This cross-piece holds the latitude screw of a telescope mount and lets it swing through about 50° as the angle is set; 300 are needed a year, for use in dew and frost. It turns in two 8 mm bores in line, in plates 8 mm thick with their inner faces 46 mm apart, and midway between them a 7.95 mm steel journal passes through it at right angles, 2.5 mm below the bores' axis. A 13 mm collar runs on one side of it and a 16 mm thrust washer lies on the other, 12 mm apart, and the screw pushes or pulls with up to 1.9 kN.

A steel collar turns on this piece under load, so I choose brass C360, which runs well against greased steel and turns quickly. The collar's ring of 82 mm² puts 23 MPa on it.

The middle is a 22 mm disc, 16 mm wide, milled to two flats 12 mm apart for the collar and the washer. Necks of 11 mm run out from it and end 0.2 mm short of each plate, so the piece cannot bind. The 7.95 mm pins end flush with the plates' outer faces.

Each pin takes 950 N at the middle of its plate. The neck is most stressed where it meets the disc: 950 × 19 = 18 N·m on an 11 mm round is 138 MPa, under half the yield of drawn brass. Necks as thin as the pins would see over 300 MPa there.

Both ends are turned in collets, then the flats and the 8 mm cross bore are milled.

The model, in build123d:

```python
"""Trunnion. The axis of the plates' bores is Z, and -Y is down."""

from build123d import *

PLAY = 0.05
LEAD_IN = 0.3
CHEEK_GAP = 46
CHEEK_T = 8
TRUNNION_PIN = 8
SCREW_DROP = 2.5
TRUNNION_D, TRUNNION_W, TRUNNION_FLATS, TRUNNION_NECK, TRUNNION_END_PLAY = 22, 16, 12, 11, 0.4
SCREW_D = 8
CHEEK_OUT = CHEEK_GAP / 2 + CHEEK_T


def turned(*corners):
    """Half a section about z, from corners (diameter, z) or (diameter, z, chamfer)."""
    with BuildSketch(Plane.XZ) as half:
        Polygon(*[(c[0] / 2, c[1]) for c in corners], align=None)
        for d, z, size in (c for c in corners if len(c) == 3):
            chamfer(half.vertices().sort_by_distance((d / 2, z, 0))[0], size)
    return half.sketch


neck, middle, pin = (CHEEK_GAP - TRUNNION_END_PLAY) / 2, TRUNNION_W / 2, TRUNNION_PIN - PLAY
half = [(TRUNNION_D, middle), (TRUNNION_NECK, middle), (TRUNNION_NECK, neck), (pin, neck), (pin, CHEEK_OUT, LEAD_IN), (0, CHEEK_OUT)]
with BuildPart() as trunnion:
    revolve(turned(*[(d, -z, *edge) for d, z, *edge in half[::-1]], *half), Axis.Z)
    Box(TRUNNION_FLATS, 2 * TRUNNION_D, 2 * CHEEK_OUT, mode=Mode.INTERSECT)
    with Locations(Location((0, -SCREW_DROP, 0), (0, 90, 0))):
        Cylinder(SCREW_D / 2, TRUNNION_D, mode=Mode.SUBTRACT)

result = trunnion.part
```
